A battery door on a bath toy needs a seal that survives many openings by parents. The groove is in the part above the door and opens downward, so the seal must not drop out when the door is off, and nobody should be able to fit it wrongly.

Datum: the door's flat face. The groove is 1 mm wide and its floor is 1.2 mm above the door. Its centre line is a rounded rectangle, 17.1 x 14.8 mm with 3.85 mm corner radius. The groove's inner wall ends 0.15 mm above the door and its outer wall 0.55 mm above it. One small M1.6 screw and a hook hold the door, so keep the closing force low. Water stands outside at up to 15 kPa, 5 to 40 °C, with soap or chlorine. 500,000 a year.

Soft silicone, about 40 Shore A, keeps its spring in warm soapy water and needs little force from one small screw. It is pressed in a shut mould as a closed ring, so there is no joint to leak.

The section stands upright, 0.65 mm wide and 1.6 mm high with round ends. Closing the door squeezes it to 1.2 mm, which is 25%. It starts with 0.175 mm free on each side, so the rubber has somewhere to go; with the ribs described next, the groove is about 84% full.

That free width would let the ring fall out. Eight round ribs, 1.2 mm across, two on each straight side, therefore grip the groove's walls with 0.1 mm of interference each way. They are 1.35 mm high, 0.125 mm short of the section at both ends, so the sealing crests run on unbroken. The ring is the same from above and below and fits either way up.

CAD program (CadQuery, mm):

```python
"""Gasket. Z = 0 is the ring's half height, 0.6 above the door's flat face when the door is shut, and its middle is at X = 0.7.

The hatch is the door, and the bay is the part above it.
"""

import cadquery as cq

LEAD_IN = 0.3
POCKET_X, POCKET_LENGTH, POCKET_WIDTH, POCKET_CORNER = 0.7, 14.2, 11.9, 2.4  # for two IEC LR44 cells
BAY_LIP = 0.95
GROOVE_WIDTH = 1
GASKET_WIDTH, GASKET_HEIGHT = 0.65, 1.6  # silicone of 40 Shore A, squeezed 25%
GASKET_GRIPS, GRIP_D, GRIP_HEIGHT = (0.2, 0.8), 1.2, 1.35  # two upright ribs on each side grip both walls of the groove when the hatch is off


def pocket_plan(margin):
    """The cell pocket's outline grown by a margin."""
    corner = POCKET_CORNER + margin
    return (
        cq.Workplane("XY")
        .moveTo(POCKET_X - STRAIGHT_X / 2, -POCKET_WIDTH / 2 - margin)
        .hLine(STRAIGHT_X)
        .tangentArcPoint((corner, corner))
        .vLine(STRAIGHT_Y)
        .tangentArcPoint((-corner, corner))
        .hLine(-STRAIGHT_X)
        .tangentArcPoint((-corner, -corner))
        .vLine(-STRAIGHT_Y)
        .tangentArcPoint((corner, -corner))
        .close()
    )


# The straight lengths of the outline's sides, whatever its margin
STRAIGHT_X = POCKET_LENGTH - 2 * POCKET_CORNER
STRAIGHT_Y = POCKET_WIDTH - 2 * POCKET_CORNER

# A ring of upright section that is pressed into the bay's groove, either way up
margin = BAY_LIP + GROOVE_WIDTH / 2
half_length = POCKET_LENGTH / 2 + margin
half_width = POCKET_WIDTH / 2 + margin

path = pocket_plan(margin)
ring = (
    cq.Workplane("YZ", origin=(POCKET_X - STRAIGHT_X / 2, -half_width, 0))
    .slot2D(GASKET_HEIGHT, GASKET_WIDTH, 90)
    .sweep(path)
)

grip_points = [
    (POCKET_X + (place - 0.5) * STRAIGHT_X, y) for y in (-half_width, half_width) for place in GASKET_GRIPS
] + [
    (POCKET_X + x, (place - 0.5) * STRAIGHT_Y) for x in (-half_length, half_length) for place in GASKET_GRIPS
]
grips = (
    cq.Workplane("XY")
    .pushPoints(grip_points)
    .cylinder(GRIP_HEIGHT, GRIP_D / 2)
    .edges("%CIRCLE")
    .fillet(LEAD_IN)
)

result = ring.union(grips)
```
